Front half of a two-stick toy remote, squeezed between two hands. Datum: centre of the face, y up the face, z outward, mm.

- Rear half: joins at z −13.2, outline 105.8 × 58.4, inner lip 1.2 high. Four 2 × 8 tapping screws come through it at (±42.3, 9) and (±42.3, −17).
- Trim panel: 1.0 thick, flush, 89.8 wide, y −15.2 to 25.7.
- Stick pivots: (±27.2, 2, −11.7). Each carries a dome of radius 12.85 and a Ø3.5 stem, to be stopped at 25°.
- Face keys: 7.8 × 5.2 at (0, 12.8); 10 × 3.7 at (0, 6.1) and (0, 19.5); 4.7 × 8.9 at (±8.7, 12.8); Ø9.3 at (±6.7, −4.6).
- Top edge, centred on the joint: keys 9.6 × 5 at x ±14.7 and ±33; a Ø3.5 lens at x 0.
- Circuit board: face at z −17.2, held at (±21, 22.2) and (±14.6, −7.2) by 2 × 6 tapping screws.
- Lit signs: four per stick, 18.6 from its axis, from 48° above outward, every 16.3°; one lamp each, on the board, 14.2 from the same axis.

100,000 a year.

Everything on the face opens outward, and the top keys sit on the joint. So the housing can be an ABS injection moulding with no slides: it forms the front half of each top hole, and the rear half forms the rest. The basic wall is 0.9 mm.

Over each stick stands a mound centred on the pivot. Its inside radius is 13.4 mm, which clears the dome by 0.55 mm at every tilt. The gate in it is a 15.2 mm square with 6 mm corners, and the stem meets its edge at 25°.

Key holes have 0.2 mm of play all round, and the wall behind the panel keeps the keys in. Four posts carry the board, hollowed from the front against sink marks. Four bosses near the sides take the case screws. Ribs along the lower wall and the sides reach behind the rear half's lip, so a squeeze cannot slide the walls past each other. Thin screens between the signs keep each lamp's light to its own window.

The model, in CadQuery:

```python
"""Remote front."""

import math
import cadquery as cq

WALL = 0.9  # the thinnest that fills
LIP_PLAY = 0.06
REMOTE_WALL = WALL
REMOTE_TOP, REMOTE_BOTTOM, REMOTE_HALF = 29, -29.4, 52.9
REMOTE_SIDE = [(13, 28.95), (25, 28.7), (36.5, 28.05), (43.6, 26.1), (48.2, 22.1), (50.8, 15.5), (52.3, 4.5), (52.9, -8), (52.9, -17.5), (51.6, -23.3), (47, -26.5), (36, -28), (18, -29.1)]
PANEL_TOP, PANEL_BOTTOM, PANEL_T = 25.7, -15.2, 1.0
PANEL_SIDE = [(14, 25.65), (27, 25.45), (35.5, 25.1), (41.3, 23.2), (44.3, 17.6), (44.9, 9), (44, -0.7), (41.2, -7.5), (35, -12), (24, -14.1), (12, -15)]
SHOULDER_X, SHOULDER_Y = 5.2, 2.0  # how far the rounded edge draws the face in
SHOULDER = [(0, 0, 0), (0.2, 0.015, 0.04), (0.38, 0.05, 0.09), (0.54, 0.115, 0.17), (0.68, 0.22, 0.28), (0.8, 0.365, 0.425), (0.9, 0.56, 0.6), (0.965, 0.78, 0.8), (1, 1, 1)]  # shares of the height and of those two
REMOTE_SEAM = -13.2
REMOTE_LIP_H = 1.2
RIB_HALF = 0.45  # half the thickness of the housings' ribs at their tips
GROOVE_RIBS = ((-28, 0, 28), -4)
SIGN_R, SIGN_D, SIGN_FIRST, SIGN_STEP, SIGN_COUNT = 18.6, 3.8, 48, 16.3, 4  # back-lit signs for speed and channels, on an arc round each stick
SIGN_LAMP_R = 14.2  # their lamps on the board
RADIO_SCREW_L = 6
REMOTE_PILOT = 1.6
REMOTE_BOSS_D = 4.2
CASE_SCREWS = [(s * 42.3, y) for y in (9, -17) for s in (-1, 1)]
RADIO_SCREWS = [(s * x, y) for x, y in ((21, 22.2), (14.6, -7.2)) for s in (-1, 1)]
RADIO_TOP = -17.2
STICK_X = 27.2
STICK_Y = 2
STICK_Z = -11.7
WELL_R, WELL_FLOOR_R, MOUND_R, GATE_W, GATE_R = 12.6, 11.3, 14.3, 15.2, 6
KEY_PLAY = 0.2
KEY_STOP = -PANEL_T - REMOTE_WALL
POWER_Y, POWER_SIZE = 12.8, (7.8, 5.2)
PITCH_TRIM_STEP, PITCH_TRIM_SIZE, ROLL_TRIM_STEP, ROLL_TRIM_SIZE = 6.7, (10, 3.7), 8.7, (8.9, 4.7)
MODE_X, MODE_Y, MODE_D = 6.7, -4.6, 9.3
FACE_KEYS = {  # piece, place, turn of the key
    "power": ("Power key", (0, POWER_Y), 0), "trim forward": ("Pitch trim key", (0, POWER_Y + PITCH_TRIM_STEP), 0), "trim back": ("Pitch trim key", (0, POWER_Y - PITCH_TRIM_STEP), 180),
    "trim left": ("Roll trim key", (-ROLL_TRIM_STEP, POWER_Y), 90), "trim right": ("Roll trim key", (ROLL_TRIM_STEP, POWER_Y), -90),
    "three channel": ("Mode key", (-MODE_X, MODE_Y), 0), "four channel": ("Mode key", (MODE_X, MODE_Y), 0)}
TOP_KEYS = {"speed": (-33, 25.9), "photo": (-14.7, 26.6), "video": (14.7, 26.6), "flip": (33, 25.9)}  # x, and y of the inner face that stops it
TOP_KEY_SIZE = (9.6, 5)
BEZEL_H = 3
TOP_RIB_X = 2.3  # a pair of ribs stops each top key and the lens
LAMP_LENS_D, LAMP_LENS_Y = 3.5, (26.6, 30.2)
LENS_FLANGE = (2.9, 2.3, 1.2)


def table(rows, x, column=1):
    """The value at x on a smooth curve through the rows, which never overshoots them."""
    xs, ys = [r[0] for r in rows], [r[column] for r in rows]
    rates = [(ys[k + 1] - ys[k]) / (xs[k + 1] - xs[k]) for k in range(len(xs) - 1)]
    slopes = [rates[0], *(2 * p * q / (p + q) if p * q > 0 else 0 for p, q in zip(rates, rates[1:])), rates[-1]]
    k = min(max(sum(v <= x for v in xs) - 1, 0), len(rates) - 1)
    h = xs[k + 1] - xs[k]
    t = (x - xs[k]) / h
    return (1 + 2 * t) * (1 - t) ** 2 * ys[k] + t * (1 - t) ** 2 * h * slopes[k] + t * t * (3 - 2 * t) * ys[k + 1] + t * t * (t - 1) * h * slopes[k + 1]


def post(x, y, z0, z1, d, draft=1.0):
    """A round post from z0, where it is d across, growing by its draft toward z1."""
    height = abs(z1 - z0)
    grown = d + 2 * height * math.tan(math.radians(draft))
    foot, way = cq.Vector(x, y, z0), cq.Vector(0, 0, math.copysign(1, z1 - z0))
    return cq.Solid.makeCone(d / 2, grown / 2, height, foot, way) if draft else cq.Solid.makeCylinder(d / 2, height, foot, way)


def block(x0, x1, y0, y1, z0, z1, draft=0.0):
    """A box that is x0 to x1 by y0 to y1 at z0, and grows by its draft toward z1."""
    grow = abs(z1 - z0) * math.tan(math.radians(draft))
    (x0, x1), (y0, y1) = sorted((x0, x1)), sorted((y0, y1))
    if not draft:
        return cq.Solid.makeBox(x1 - x0, y1 - y0, abs(z1 - z0), cq.Vector(x0, y0, min(z0, z1)))
    return tapered((z0, x0, x1, y0, y1), (z1, x0 - grow, x1 + grow, y0 - grow, y1 + grow))


def tapered(*rows):
    """A solid through level rectangles (z, x0, x1, y0, y1)."""
    wires = [cq.Workplane("XY", origin=((x0 + x1) / 2, (y0 + y1) / 2, z)).rect(abs(x1 - x0), abs(y1 - y0)).val() for z, x0, x1, y0, y1 in rows]
    return cq.Solid.makeLoft(wires, True)


def turned(*profile):
    """A solid of revolution about z from (radius, z) corners."""
    return cq.Workplane("XZ").polyline(list(profile)).close().revolve(360, (0, 0, 0), (0, 1, 0)).val()


def outline(side, top, bottom, z, in_x=0.0, in_y=0.0):
    """A symmetric outline at height z, drawn in by in_x at the sides and in_y at top and bottom."""
    half, middle = max(x for x, y in side), (top + bottom) / 2
    points = [(0, top), *side, (0, bottom), *[(-x, y) for x, y in side[::-1]]]
    steps = [0.0]
    for a, b in zip(points, [*points[1:], points[0]]):
        steps.append(steps[-1] + math.dist(a, b))
    drawn = [cq.Vector(x * (1 - in_x / half), middle + (y - middle) * (1 - 2 * in_y / (top - bottom)), z) for x, y in points]
    return cq.Wire.assembleEdges([cq.Edge.makeSpline(drawn, periodic=True, parameters=steps)])


def case_outline(z, in_x=0.0, in_y=0.0):
    return outline(REMOTE_SIDE, REMOTE_TOP, REMOTE_BOTTOM, z, in_x, in_y)


def panel_plug(grow, z0, z1, flare):
    return cq.Solid.makeLoft([outline(PANEL_SIDE, PANEL_TOP, PANEL_BOTTOM, z, -g, -g) for z, g in ((z0, grow), (z1, grow + flare))], True)


def front_body(inset):
    """The front housing's rounded body, or the room in it."""
    numbered = [(k, *row) for k, row in enumerate(SHOULDER)]
    rows = [[table(numbered, k / 2, column) for column in (1, 2, 3)] for k in range(2 * len(SHOULDER) - 1)]
    low = REMOTE_SEAM - bool(inset) * 0.5
    return cq.Solid.makeLoft([case_outline(low + (-inset - low) * h, inset + (SHOULDER_X - 0.6 * inset) * x, inset + (SHOULDER_Y - 0.5 * inset) * y) for h, x, y in rows])


def rounded(length, width, radius):
    return cq.Sketch().rect(length, width).vertices().fillet(radius)


def key_shape(piece, grow):
    """The outline of a key, or of a stick's gate, grown all round."""
    if piece == "Mode key":
        return cq.Sketch().circle(MODE_D / 2 + grow)
    if piece == "Power key":
        return rounded(*(size + 2 * grow for size in POWER_SIZE), 1.3 + grow)
    if piece == "Gate":
        return rounded(GATE_W + 2 * grow, GATE_W + 2 * grow, GATE_R + grow)
    if piece == "Top key":
        length, width = TOP_KEY_SIZE
        return cq.Sketch().slot(length - width, width + 2 * grow)
    # a pointed oval with softened ends
    length, width = PITCH_TRIM_SIZE if piece == "Pitch trim key" else ROLL_TRIM_SIZE
    radius = (0.56 * length) ** 2 / width + width / 4
    tip = math.sqrt((radius + grow) ** 2 - (radius - width / 2) ** 2)
    return (
        cq.Sketch()
        .arc((tip, 0.0), (0.0, width / 2 + grow), (-tip, 0.0))
        .arc((-tip, 0.0), (0.0, -width / 2 - grow), (tip, 0.0))
        .assemble()
        .vertices()
        .fillet(0.2 * width + grow)
    )


def prism(piece, *rows):
    """A solid through rows (z, grow) of that outline."""
    sketches = [key_shape(piece, grow).moved(cq.Location(cq.Vector(0, 0, z))) for z, grow in rows]
    return cq.Workplane("XY").placeSketch(*sketches).loft(ruled=True).val()


def key_holes(z0, z1):
    return [prism(piece, (z0, KEY_PLAY), (z1, KEY_PLAY + 0.05)).moved(cq.Location(cq.Vector(x, y, 0), cq.Vector(0, 0, 1), turn)) for piece, (x, y), turn in FACE_KEYS.values()]


def top_place(x, y):
    """z of a top key points up the remote's face."""
    return cq.Location(cq.Vector(x, y, REMOTE_SEAM), cq.Vector(1, 0, 0), -90)


def bezels():
    """The raised rims of the top keys and the lamp lens; each housing has half of them."""
    length, width = TOP_KEY_SIZE
    rim = (
        cq.Workplane("XY")
        .slot2D(length + 2 * 2.5, width + 1.2 * 2.5)
        .workplane(offset=BEZEL_H - 0.75)
        .slot2D(length + 2 * 2.5, width + 1.2 * 2.5)
        .workplane(offset=0.75)
        .slot2D(length + 2 * 1.3, width + 1.2 * 1.3)
        .loft(ruled=True)
        .val()
    )
    rims = [rim.moved(top_place(x, y)) for x, y in TOP_KEYS.values()]
    rims.append(turned((0, 0), (3.2, 0), (3.2, 1.8), (2.4, BEZEL_H - 0.1), (0, BEZEL_H - 0.1)).moved(top_place(0, LAMP_LENS_Y[0])))
    return rims


def top_holes():
    holes = [prism("Top key", (-0.5, KEY_PLAY), (5, KEY_PLAY)).moved(top_place(x, y)) for x, y in TOP_KEYS.values()]
    return holes + [post(0, 0, -0.5, 5, LAMP_LENS_D + 0.1, 0).moved(top_place(0, LAMP_LENS_Y[0]))]


def half_bezels(way):
    """The half of each rim on the front (1) or rear (-1) side, tied to the wall behind it."""
    keep = block(-60, 60, 0, 40, REMOTE_SEAM, REMOTE_SEAM + way * 8)
    return [rim.intersect(keep) for rim in bezels()]


def top_spots():
    return [*TOP_KEYS.values(), (0, LAMP_LENS_Y[0])]


def top_ribs(z):
    """Ribs inside the top wall, from the seam to z, that stop the top keys and the lens.."""
    start = REMOTE_SEAM - math.copysign(1, z - REMOTE_SEAM)
    return [block(x + s * TOP_RIB_X - RIB_HALF, x + s * TOP_RIB_X + RIB_HALF, y + 0.04, REMOTE_TOP + 2, start, z, 0.55) for x, y in top_spots() for s in (-1, 1)]


def case_band(*rows):
    """A solid inside the remote's outline, through rows (z, inset)."""
    return cq.Solid.makeLoft([case_outline(z, inset, inset) for z, inset in rows], True)


def groove_ribs():
    """Ribs of the front housing that reach behind the lip, so that the walls can't slip past each other either way.."""
    (xs, y), start, far = GROOVE_RIBS, REMOTE_SEAM - 1, 2 * (REMOTE_WALL + LIP_PLAY) + 0.03
    ribs = [block(x - RIB_HALF, x + RIB_HALF, REMOTE_BOTTOM - 1, REMOTE_BOTTOM + 3.9, start, 0, 0.55) for x in xs]
    ribs += [block(s * (REMOTE_HALF - 3.3), s * (REMOTE_HALF + 1), y - RIB_HALF, y + RIB_HALF, start, 0, 0.55) for s in (-1, 1)]
    top = REMOTE_SEAM + REMOTE_LIP_H + 0.1
    groove = case_band((start - 1, -3), (top, -3)).cut(case_band((start - 2, far + 0.1), (top + 1, far - 0.03)))
    return [rib.cut(groove) for rib in ribs]


def sign_place(side, k):
    """At a stick, with x toward its sign number k."""
    return cq.Location(cq.Vector(side * STICK_X, STICK_Y, 0), cq.Vector(0, 0, 1), 90 - side * (90 - SIGN_FIRST - k * SIGN_STEP))


def sign_screens():
    """Walls between the signs, so that each lamp lights its own alone.."""
    screen = tapered((REMOTE_SEAM + 0.5, SIGN_LAMP_R + 0.5, SIGN_LAMP_R + 2.7, -RIB_HALF, RIB_HALF), (KEY_STOP + 0.2, SIGN_LAMP_R + 0.3, SIGN_R + 1.5, -RIB_HALF - 0.11, RIB_HALF + 0.11))
    return [screen.moved(sign_place(side, k + 0.5)) for side in (-1, 1) for k in range(SIGN_COUNT - 1)]


def mound(inset):
    """The mound round a stick, as a filled solid, or the room under it; and the height of the well's floor."""
    radius, floor = MOUND_R - inset, STICK_Z + math.sqrt(MOUND_R**2 - (WELL_FLOOR_R - 0.3) ** 2) - inset
    foot = math.sqrt(radius**2 - (floor - STICK_Z) ** 2)
    middle = (math.atan2(floor - STICK_Z, foot) + math.pi / 2) / 2
    hill = (
        cq.Workplane("XZ")
        .moveTo(0, floor - 2)
        .lineTo(foot + 0.1, floor - 2)
        .lineTo(foot, floor)
        .threePointArc((radius * math.cos(middle), STICK_Z + radius * math.sin(middle)), (0, STICK_Z + radius))
        .close()
        .revolve(360, (0, 0, 0), (0, 1, 0))
    )
    return hill.val(), floor


def post_core(x, y):
    """Hollows a board post from under the panel, against sink.."""
    return post(x, y, RADIO_TOP + RADIO_SCREW_L + 0.6, 0, REMOTE_PILOT + 0.3, 0.55)


def group(shapes):
    return cq.Workplane("XY").newObject(shapes)


def at_sticks(shape):
    return group([shape.moved(cq.Location(cq.Vector(s * STICK_X, STICK_Y, 0))) for s in (-1, 1)])


def front_outside():
    hill, floor = mound(0)
    well = turned((0, floor), (WELL_FLOOR_R, floor), (WELL_R - 0.1, -PANEL_T), (WELL_R - 0.1, 3), (0, 3))
    return (
        cq.Workplane(obj=front_body(0))
        .union(group(half_bezels(1)))
        .cut(group([panel_plug(0.1, -PANEL_T, 0.2, 0.75)]))
        .cut(at_sticks(well))
        .union(at_sticks(hill))
        .cut(group([post_core(x, y) for x, y in RADIO_SCREWS]))
    )


def front_room():
    hollow, floor = mound(REMOTE_WALL)
    well = turned((0, floor), (WELL_FLOOR_R + 0.6, floor), (WELL_R + 0.7, KEY_STOP + 0.2), (0, KEY_STOP + 0.2))
    signs = [post(SIGN_R, 0, 0, KEY_STOP - 0.5, SIGN_D).moved(sign_place(side, k)) for side in (-1, 1) for k in range(SIGN_COUNT)]
    return (
        cq.Workplane(obj=front_body(REMOTE_WALL))
        .cut(group([panel_plug(1.0, KEY_STOP, 0, 1.2)]))
        .cut(at_sticks(well))
        .union(at_sticks(hollow))
        .union(at_sticks(prism("Gate", (-2, 0.02), (4, -0.08))))
        .union(group(key_holes(0, KEY_STOP - 0.5)))
        .union(group(signs))
        .cut(group(groove_ribs() + top_ribs(0) + [post_core(x, y) for x, y in RADIO_SCREWS]))
    )


def front_posts():
    """Bosses for the case screws and the board screws, the signs' screens, and the ribs behind the lens's flange.."""
    posts = [post(x, y, REMOTE_SEAM - 1, (KEY_STOP if y > PANEL_BOTTOM else -REMOTE_WALL) + 0.4, REMOTE_BOSS_D, 0.8).cut(post(x, y, KEY_STOP - 0.2, REMOTE_SEAM - 2, REMOTE_PILOT - 0.2, 0.7)) for x, y in CASE_SCREWS]
    posts += [post(x, y, RADIO_TOP, -PANEL_T - 0.5, REMOTE_BOSS_D - 0.5, 0.55).cut(post(x, y, RADIO_TOP - 1, RADIO_TOP + RADIO_SCREW_L - 0.4, REMOTE_PILOT, 0), post_core(x, y)) for x, y in RADIO_SCREWS]
    y = LAMP_LENS_Y[0]
    slot = block(-4, 4, y - LENS_FLANGE[2] - 0.03, y + 1, REMOTE_SEAM + LENS_FLANGE[1] + 0.08, REMOTE_SEAM, 0.8)
    posts += [block(s * (TOP_RIB_X - 0.42), s * (TOP_RIB_X + 0.42), y - LENS_FLANGE[2] - 1, y + 0.2, REMOTE_SEAM + 1, KEY_STOP + 0.3, 0.55).cut(slot) for s in (-1, 1)]
    return posts + sign_screens()


housing = (
    front_outside()
    .cut(front_room())
    .cut(group(top_holes()))
    .union(group(front_posts()))
)

result = housing
```
